Inside a small flying toy, a lithium pouch cell lies in a plastic box under a circuit board. Design the piece between them. It joins the cell to the board before both are lowered into the box, and afterwards keeps the cell from rattling.

The pouch is 17 mm wide and 23 mm long, with edges rounded to 1 mm. Once the toy is closed, its upper face lies 3.17 mm below the board. Two leads of 1 mm diameter run lengthwise through this gap, centred 7.8 mm each side of the pouch's centreline, and must not be pinched. The cell weighs 4.6 g. Press on it with 1 to 4 N, spread widely, since a pouch dislikes hard spots. Quantity: 200,000 a year.

A soft foam block does both jobs: adhesive on its two faces joins cell and board, and its thickness provides the pressure. Polyurethane foam 4 mm thick is squeezed by 0.83 mm in the 3.17 mm gap, about a fifth. I estimate 2 N, which over 14 x 22 mm is 6.5 kPa. That is also 44 times the cell's weight, so only a harder knock than that lifts it off the box's floor.

The width follows from the leads. Their inner sides are 7.3 mm from the centreline, so a 14 mm pad leaves 0.3 mm each side. The length of 22 mm stops 0.5 mm short of each end of the pouch.

The outline is a plain rectangle with 1 mm corners, cut from self-adhesive strip with a steel-rule die in one stroke.

The model, in build123d:

```python
"""Cell pad."""

from build123d import *

PAD_W = 14
PAD_L = 22
PAD_T = 4
PAD_CORNER_R = 1

with BuildPart() as pad:
    with BuildSketch():
        RectangleRounded(PAD_W, PAD_L, PAD_CORNER_R)
    extrude(amount=PAD_T)

result = pad.part
```
